In a robot's wheel drive, this compound gear takes the motor's speed down by 4:1 and passes it to a second 4:1 stage. Heights are from the outside of the gear case's wall.

- Turn on a fixed 2 mm steel pin.
- Mesh with the motor pinion: module 0.5, 12 teeth, profile shift +0.3, centre distance 15 mm, teeth from 2.4 to 6.9 mm.
- Drive a gear of module 0.7 with 48 teeth, profile shift -0.3, centre distance 21 mm, teeth from 7.2 to 11.5 mm.
- Both mating gears are acetal.
- Fit between the case wall at 2 mm and the cover at 12 mm.
- Carry 0.06 N m at peak, and run at about 1,225 rpm.
- 120,000 a year, quiet and without later greasing.

Both mates are acetal, so this gear is nylon, PA6: unlike plastics wear each other less when they run nearly dry. At this volume it is moulded whole, wheel and pinion in one, with no joint to slip.

The centre distances and ratios call for a 48-tooth wheel and a 12-tooth pinion. The pinion gets a shift of +0.3, which thickens its roots. At peak it carries 0.06/0.0042 = 14 N. Over a 4.3 mm face of module 0.7, with a form factor of 0.28, that is 17 MPa.

The wheel is cored from below to a 2 mm web, which leaves a 1.6 mm rim and no thick mass to sink and pull the teeth out of round. The web lies at the top, right under the pinion. A 2.1 mm bore runs freely on the pin. End faces at 2.1 and 11.85 mm leave 0.25 mm of end play in all.

CAD program (FreeCAD, mm):

```python
"""First gear."""

import FreeCAD as App
import Part
from FreeCAD import Vector
from math import acos, cos, degrees, pi, radians, sin, tan

WALL = 2.0
WHEEL_STAGES = ((0.5, 12, 48), (0.7, 12, 48), (0.8, 12, 45))  # module, pinion, wheel: 60 to 1
SHIFT, BACKLASH = 0.3, 0.15
CASE_H = 12
GEAR_PIN_D = 2


def polar(r, angle):
    return Vector(r * cos(radians(angle)), r * sin(radians(angle)), 0)


def disc(d, start, end):
    return Part.makeCylinder(d / 2, end - start, Vector(0, 0, start))


def teeth(module, count, shift, phase=0):
    """Involute spur teeth, 20 degrees; one tooth points along the angle phase."""
    pitch, pressure = module * count / 2, radians(20)
    base, tip, root = pitch * cos(pressure), pitch + module * (1 + shift), pitch - module * (1.25 - shift)
    involute = lambda a: tan(a) - a
    half = lambda r: degrees((pi / 2 + 2 * shift * tan(pressure) - BACKLASH / 2) / count + involute(pressure) - involute(acos(min(base / r, 1))))
    radii = (base, (base + tip) / 2, tip)
    edges = []
    for k in range(count):
        a = phase + k * 360 / count
        rising = [polar(r, a - half(r)) for r in radii]
        falling = [polar(r, a + half(r)) for r in reversed(radii)]
        root_start, root_end = polar(root, a - half(base)), polar(root, a + half(base))
        root_next = polar(root, a + 360 / count - half(base))
        edges += [
            Part.LineSegment(root_start, rising[0]).toShape(),
            Part.Arc(*rising).toShape(),
            Part.LineSegment(rising[-1], falling[0]).toShape(),
            Part.Arc(*falling).toShape(),
            Part.LineSegment(falling[-1], root_end).toShape(),
            Part.LineSegment(root_end, root_next).toShape(),
        ]
    return Part.Face(Part.Wire(edges))


PLANE_A = (2.4, 6.6)


def gear_wheel(stage, z0, z1, hub_d):
    """The large wheel of a stage, with a tooth gap toward its pinion, cored to a web."""
    module, _, count = stage
    outline = teeth(module, count, -SHIFT, 180 + 180 / count)
    wheel = outline.translated(Vector(0, 0, z0)).extrude(Vector(0, 0, z1 - z0))
    start, end = z0, z1 - 2
    core = disc(module * (count - 3.1) - 3.2, start, end).cut(disc(hub_d, start, end))
    return wheel.cut(core)


def gear_pinion(stage, z0, z1):
    outline = teeth(stage[0], stage[1], SHIFT)
    return outline.translated(Vector(0, 0, z0)).extrude(Vector(0, 0, z1 - z0))


gear = gear_wheel(WHEEL_STAGES[0], *PLANE_A, 6)
gear = gear.fuse(gear_pinion(WHEEL_STAGES[1], PLANE_A[1], CASE_H - 0.15))
gear = gear.fuse(disc(5, WALL + 0.1, PLANE_A[0]))
gear = gear.cut(disc(GEAR_PIN_D + 0.1, WALL, CASE_H))

result = gear.removeSplitter()
Part.show(result)
```
